Four identical pins join the bars of a load-balancing arm to their forks. Each is fixed in a fork, and a bar rocks on it through 54°, 40 times an hour over two shifts.

From the middle of the pin: the fork's cheeks have their inner faces at ±48 mm, are 12.7 mm thick and have reamed 25 mm holes. Two needle bearings for a 25 mm shaft, each 26 mm wide, are centred at ±31 mm. They have no inner rings, so the needles roll on the pin itself.

The bar presses with up to 13 kN. In another position it presses with 6 kN and also twists the pin end over end with 470 N m. The pin must not creep out sideways, and it has to come out for service. With four to an arm, that makes 480 a year.

Needles rolling straight on the pin call for a hard, smooth surface over a tough core. I choose 16MnCr5, turned, case-hardened and ground to 24.985 mm, which also slides into the reamed cheeks. The threaded studs are masked from the carburising, for a case-hardened thread is brittle and can crack under its nut.

The body is 121.4 mm long, the width over both cheeks. An M16 stud at each end, 20.5 mm long, takes a washer and a nut, so the pin is held from both sides and can be driven out either way. An undercut, 13 mm in diameter, gives the thread a clean end just inside the nut.

Load passes from bearing to cheek over 23 mm. In the worse case, 6 kN with the twist, the pin bends with about 172 N m, or 112 MPa on a 25 mm section. Centre holes in both ends hold the pin for grinding, so the raceway runs true over its whole length.

CAD program (CadQuery, mm):

```python
"""Pivot pin."""

import cadquery as cq

T13 = 12.7
CENTRE_HOLE = 2.5  # depth, at 90 degrees
EDGE = 0.8
THREAD_LEAD = 1.5
SHAFT_FIT = -0.015
CHEEK_GAP = 96
NEEDLE_BORE = 25
PIN_D = NEEDLE_BORE + SHAFT_FIT
PIN_L, PIN_END = CHEEK_GAP + 2 * T13, 20.5
STUD_D = 16
WASHER_SEAT, STUD_RELIEF, RELIEF_W = 1.5, 13, 3

d = PIN_D
body = PIN_L
end = PIN_END

half = body / 2 + end
relief = body / 2 + WASHER_SEAT

# radius and height, from the centre hole down to the body
upper = [
    (0, half - CENTRE_HOLE),
    (CENTRE_HOLE, half),
    (STUD_D / 2 - THREAD_LEAD, half),
    (STUD_D / 2, half - THREAD_LEAD),
    (STUD_D / 2, relief + RELIEF_W),  # thread reliefs
    (STUD_RELIEF / 2, relief + RELIEF_W),
    (STUD_RELIEF / 2, relief),
    (STUD_D / 2, relief),
    (STUD_D / 2, body / 2),
    (d / 2 - EDGE, body / 2),
    (d / 2, body / 2 - EDGE),
]
lower = [(r, -z) for r, z in reversed(upper)]

result = cq.Workplane("XZ").polyline(upper + lower).close().revolve(360, (0, 0, 0), (0, 1, 0))
```
